Design the rod that pulls a fuel pump's diaphragm. Distances run along its axis from the lever-side face of the diaphragm stack.

- The stack is 7.8 mm thick with a 5 mm hole, and must be clamped to the rod for good.
- The rod slides 6.7 mm in a reamed 8 mm guide and through an 8 mm oil seal whose free lip is 7.4 mm wide.
- A forked lever pulls it. The fork's two legs are 2 mm thick, 4 mm apart and 5 mm deep along the rod, and they bear 33.1 mm from the datum, pulling away from the stack. They rock by 7°, and their crowned edges bear up to 1 mm to either side of the rod's axis as they do.

The pull reaches 90 N at up to 2,000 strokes a minute. A garage must be able to remove the rod from the diaphragm's side, with no access to the lever and without harming the seal. Engine oil wets the lever end. We need 20,000 a year.

The lever can't be reached, so the joint has to lock from the far end. The rod ends in a T, 3.6 mm thick and 7.1 mm long. It passes through the 4 mm slot and, after a quarter turn, lies across both legs with about 1.5 mm on each.

Above it a neck of 3 mm diameter and 5.6 mm length gives the 5 mm legs room to rock. At 90 N the neck carries 90/7.1 = 13 MPa of tension. The pull is up to 1 mm off the axis, which adds 90 × 1/2.65 = 34 MPa of bending, so 47 MPa in all. With a notch factor of 1.6 at the neck's 0.5 mm radii that is 75 MPa, half of the roughly 150 MPa that even soft C10C bears in endless use.

The T and the rod's end measure 7.1 mm, less than the seal's free lip. A cone at 20° to the axis then opens the lip to the full 7.97 mm, which leaves 0.03 mm in the guide.

The sliding and pulling faces need to be hard, but the stem must be soft enough to rivet. The rod is cold headed from C10C with its flats, necked on a lathe, case hardened with the stem masked, and ground. The 4.9 mm stem passes through the stack, and its end is upset to 8 mm.

The model, in FreeCAD:

```python
"""Fuel rod. A pull rod: its T-end lies across both legs of the link's slot."""

import math

import FreeCAD as App
import Part
from FreeCAD import Vector

COAT_T, FABRIC_T = 0.8, 0.3  # a diaphragm is nylon cloth between two coats of nitrile
MEMBRANE_T = FABRIC_T + 2 * COAT_T
SQUEEZE = 0.15
GAP = MEMBRANE_T - 2 * SQUEEZE
FUEL_Y = 81.5
PIVOT_Y = 36.5
GUIDE_D = 8
FORK_GAP = 4
FUEL_HOOK = (-54, 11)
PLATE_T = 1.2
FUEL_SAG = 2.6
WASHER_T = 1.5
CUP_T = 0.8
STEM_D = 4.9
UPSET_D = 8
UPSET_H = 2
STACK = 2 * WASHER_T + CUP_T + 2 * PLATE_T + GAP
FUEL_MID = FUEL_Y + GAP / 2 + FUEL_SAG
FUEL_CUP_Y = FUEL_MID - GAP / 2 - PLATE_T
FUEL_ROD_Y = FUEL_CUP_Y - CUP_T - WASHER_T
ROD_D, ROD_END_D, ROD_LEAD = GUIDE_D - 0.03, 7.1, 1.2  # ground for guide and seal; the end is smaller than the seal's lip, and a cone leads it on
TEE_L, TEE_T, NECK_D, NECK_L, NECK_R = 2.5, FORK_GAP - 0.4, 3, 5.6, 0.5  # the fuel rod's T-end passes the link's slot and locks with a quarter turn
FUEL_ROD_L = FUEL_ROD_Y - PIVOT_Y - FUEL_HOOK[1] + TEE_L

r, tee, neck = ROD_END_D / 2, TEE_L - FUEL_ROD_L, TEE_L + NECK_L - FUEL_ROD_L


def lines(*points):
    return Part.makePolygon([Vector(x, 0, z) for x, z in points]).Edges


def arc(x, z, radius, start, end):
    """An arc about (x, z) in the XZ plane, from one angle to another."""
    angles = [math.radians(a) for a in (start, (start + end) / 2, end)]
    points = [Vector(x + radius * math.cos(a), 0, z + radius * math.sin(a)) for a in angles]
    return [Part.Arc(*points).toShape()]


# the shoulder is z = 0, and the stem is upset over the diaphragm's stack
profile = (
    lines((0, -FUEL_ROD_L), (r - NECK_R, -FUEL_ROD_L))
    + arc(r - NECK_R, -FUEL_ROD_L + NECK_R, NECK_R, -90, 0)
    + lines((r, -FUEL_ROD_L + NECK_R), (r, tee), (NECK_D / 2 + NECK_R, tee))
    + arc(NECK_D / 2 + NECK_R, tee + NECK_R, NECK_R, 270, 180)
    + lines((NECK_D / 2, tee + NECK_R), (NECK_D / 2, neck - NECK_R))
    + arc(NECK_D / 2 + NECK_R, neck - NECK_R, NECK_R, 180, 90)
    + lines(
        (NECK_D / 2 + NECK_R, neck),
        (r, neck),
        (ROD_D / 2, neck + ROD_LEAD),
        (ROD_D / 2, 0),
        (STEM_D / 2, 0),
        (STEM_D / 2, STACK),
        (UPSET_D / 2, STACK),
        (UPSET_D / 2, STACK + UPSET_H - 1.5),
    )
    + arc(UPSET_D / 2 - 1.5, STACK + UPSET_H - 1.5, 1.5, 0, 90)
    + lines((UPSET_D / 2 - 1.5, STACK + UPSET_H), (0, STACK + UPSET_H), (0, -FUEL_ROD_L))
)
rod = Part.Face(Part.Wire(profile)).revolve(Vector(0, 0, 0), Vector(0, 0, 1), 360)

tee_flats = [
    Part.makeBox(ROD_D, ROD_D, TEE_L + NECK_R, Vector(x, -ROD_D / 2, -FUEL_ROD_L))
    for x in (-TEE_T / 2 - ROD_D, TEE_T / 2)
]

result = rod.cut(tee_flats)
Part.show(result)
```
